Wheel axle for a small floor robot that is wiped with disinfectant; 40 a year. All positions run outward along the axle from the gear case's floor.

- Two oil-soaked bushes, bore 6 mm, cover −4 to 2 and 16 to 22.
- Between them an acetal gear, with a 6.0 mm bore and a hub from 3.65 to 15.7, must be driven and held in place endwise.
- The wheel's hub has a 6.2 mm bore with two flats 5.0 apart, from 22.4 to 32. Its web, 2 mm thick with a 3.4 hole, lies against the axle's end at 32 and is held by an M3 × 8 screw over a 0.5 washer.

The wheel's load acts at 29: 9 N in use, and 295 N for a moment if somebody steps on the robot. Peak torque is 0.4 N·m.

The momentary 295 N settles the diameter. It acts 10 mm outside the outer bush's middle, so the moment is 2,950 N·mm. On a 5.96 mm shaft (20.8 mm³) that is 142 MPa, which stainless 303 bears. The steel also resists the disinfectant and turns well, so the axle is turned from bar and the flats are milled.

- The 5.96 mm running diameter leaves 0.04 mm in the bushes.
- An 8.5 mm collar from 2.15 to 3.65 is the stop against which the gear is pressed. It clears the inner bush by 0.15 mm.
- A knurl on a 6.08 mm seat, from 6 to 15, drives the gear.
- Two flats 4.8 mm apart start at 22.2, just outside the bush, and drive the wheel.
- The M3 thread is 7.5 mm deep. The screw uses 5.5 mm of it.

CAD program (FreeCAD, mm):

```python
"""Axle. The gear's seat is drawn as turned: its knurl stands 0.15 higher"""

import FreeCAD as App
import Part
from FreeCAD import Vector

AXLE_FIT = 5.96
AXLE_KNURL = 6.08
AXLE_FLAT = 2.4
AXLE_U0, AXLE_U1, KNURL_U0, KNURL_U1, FLAT_U, AXLE_THREAD = -4, 32, 6, 15, 22.2, 7.5
AXLE_COLLAR, COLLAR_U0, COLLAR_U1 = 8.5, 2.15, 3.65  # the output gear is pressed against this


def polygon(points):
    return Part.Face(Part.makePolygon(points + points[:1]))


def spun(points):
    """An outline of (r, z) turned about z."""
    return polygon([Vector(r, 0, z) for r, z in points]).revolve(Vector(0, 0, 0), Vector(0, 0, 1), 360)


def bar(x0, x1, y0, y1, root, tip):
    """A rib, pad or pocket."""
    return Part.makeBox(abs(x1 - x0), abs(y1 - y0), tip - root, Vector(min(x0, x1), min(y0, y1), root))


r, k, c = AXLE_FIT / 2, AXLE_KNURL / 2, 0.4
axle = spun([(0, AXLE_U0), (r - c, AXLE_U0), (r, AXLE_U0 + c), (r, COLLAR_U0), (AXLE_COLLAR / 2, COLLAR_U0), (AXLE_COLLAR / 2, COLLAR_U1), (r, COLLAR_U1),
             (r, KNURL_U0 - 0.5), (k, KNURL_U0), (k, KNURL_U1), (r, KNURL_U1 + 0.5), (r, AXLE_U1 - c), (r - c, AXLE_U1), (0, AXLE_U1)])
for s in (1, -1):
    axle = axle.cut(bar(s * AXLE_FLAT, s * 5, -5, 5, FLAT_U, AXLE_U1))
axle = axle.cut(spun([(0, AXLE_U1), (1.5, AXLE_U1), (1.5, AXLE_U1 - AXLE_THREAD), (1.25, AXLE_U1 - AXLE_THREAD), (1.25, AXLE_U1 - AXLE_THREAD - 1.7), (0, AXLE_U1 - AXLE_THREAD - 2.45)]))  # M3

result = axle.removeSplitter()
Part.show(result)
```
